- Returns the belt at the far end of a linear axis; it transmits no torque.
- Belt: 5M profile, 30 wide, teeth inward, both runs parallel and 38.2 apart at the pitch line.
- Bearings: two sealed 6001 (12 × 28 × 8), their inner faces 9 either side of the middle. The axle stands still and the outer rings turn.
- Belt guides: two flat rings, 43 outside, 31.4 bore, 1.5 thick, one at each side of the belt. They must never work loose.
- Room: between two legs 40 apart.
- Load: up to 1765 N across the axis, at up to 2000 rpm.
- Dusty air, behind a cover.
- Quantity: 300 a year.

The belt's teeth face the wheel, so a plain drum would run on their tips. A pitch diameter of 38.2 is 24 teeth of 5 mm, and I turn the pulley from toothed 6061 bar so that no teeth need cutting.

The toothed face is 32 wide, 2 more than the belt. At each end a 31 mm spigot takes a guide ring, and a lip is rolled out over it to 33, which can't unscrew. Overall length is 36, leaving 2 to each leg.

Because the outer rings turn under the load, they need a tight fit: the bore is 27.98. It runs straight through, so both seats are cut in one chucking. Retaining-ring grooves, 29.4 in diameter, set the bearings' inner faces. Under a tooth gap that leaves a wall of 16.38 − 14.7 = 1.7 at the groove.

CAD program (CadQuery, mm):

```python
"""Idler pulley."""

import math
import cadquery as cq

LEAD_IN = 0.5
BELT_PITCH = 5
CORD = 0.57
SMALL_TEETH = 24
GROOVE_DEPTH, GROOVE_MOUTH, GROOVE_ROOT, ROOT_R, TIP_R, TIP_STOCK = 2.15, 3.4, 2.8, 1.4, 0.5, 0.15
MAIN_BELT_W = 30
BELT_PLAY = 2
FLANGE_T = 1.5
SPIGOT_D = 31
LIP_D = 33
LIP_H = 0.5
MAIN_FACE = MAIN_BELT_W + BELT_PLAY
IDLER_BEARING, IDLER_SEAT = (12, 28, 8), 9  # 6001
IDLER_BORE = IDLER_BEARING[1] - 0.02  # N7: the outer rings turn under the load; circlips and spacers locate them
BORE_RING_28 = (29.4, 1.3, 1.2)


def turned(corners):
    """Revolves corners (radius, z) about z."""
    return cq.Workplane("XZ").polyline(corners).close().revolve(360, (0, 0, 0), (0, 1, 0))


def tip_radius(teeth):
    return round(teeth * BELT_PITCH / math.tau - CORD, 2)


def pulley_bar(teeth, face):
    """Extruded HTD 5M pulley stock, whose tips are turned to size."""
    crest, root = tip_radius(teeth) + TIP_STOCK, tip_radius(teeth) - GROOVE_DEPTH
    groove = [(crest, -GROOVE_MOUTH / 2), (root, -GROOVE_ROOT / 2), (root, GROOVE_ROOT / 2), (crest, GROOVE_MOUTH / 2)]
    turns = [math.tau * (i + 0.5) / teeth for i in range(teeth)]
    corners = [(x * math.cos(a) - y * math.sin(a), x * math.sin(a) + y * math.cos(a)) for a in turns for x, y in groove]
    middle = (crest + root) / 2
    return (
        cq.Workplane("XY")
        .polyline(corners).close()
        .extrude(face, both=True)
        .edges("|Z").filter(lambda e: math.hypot(e.Center().x, e.Center().y) > crest)
        .fillet(TIP_R)
        .edges("|Z").filter(lambda e: math.hypot(e.Center().x, e.Center().y) < middle)
        .fillet(ROOT_R)
    )


def flanged_section(bore, face):
    """Corners (radius, z) of a small pulley, with the lips rolled over its flanges."""
    seat, end = face / 2 + FLANGE_T, face / 2 + FLANGE_T + LIP_H
    half = [(tip_radius(SMALL_TEETH), face / 2), (SPIGOT_D / 2, face / 2), (SPIGOT_D / 2, seat), (LIP_D / 2, seat), (LIP_D / 2, end),
            (bore / 2 + LEAD_IN, end), (bore / 2, end - LEAD_IN)]
    return half + [(r, -z) for r, z in reversed(half)]


groove_d, groove_w, _ = BORE_RING_28
p = turned(flanged_section(IDLER_BORE, MAIN_FACE)).intersect(pulley_bar(SMALL_TEETH, MAIN_FACE))
for s in (-1, 1):
    p = p.cut(cq.Workplane("XY", origin=(0, 0, s * (IDLER_SEAT - groove_w / 2))).cylinder(groove_w, groove_d / 2))

result = p
```
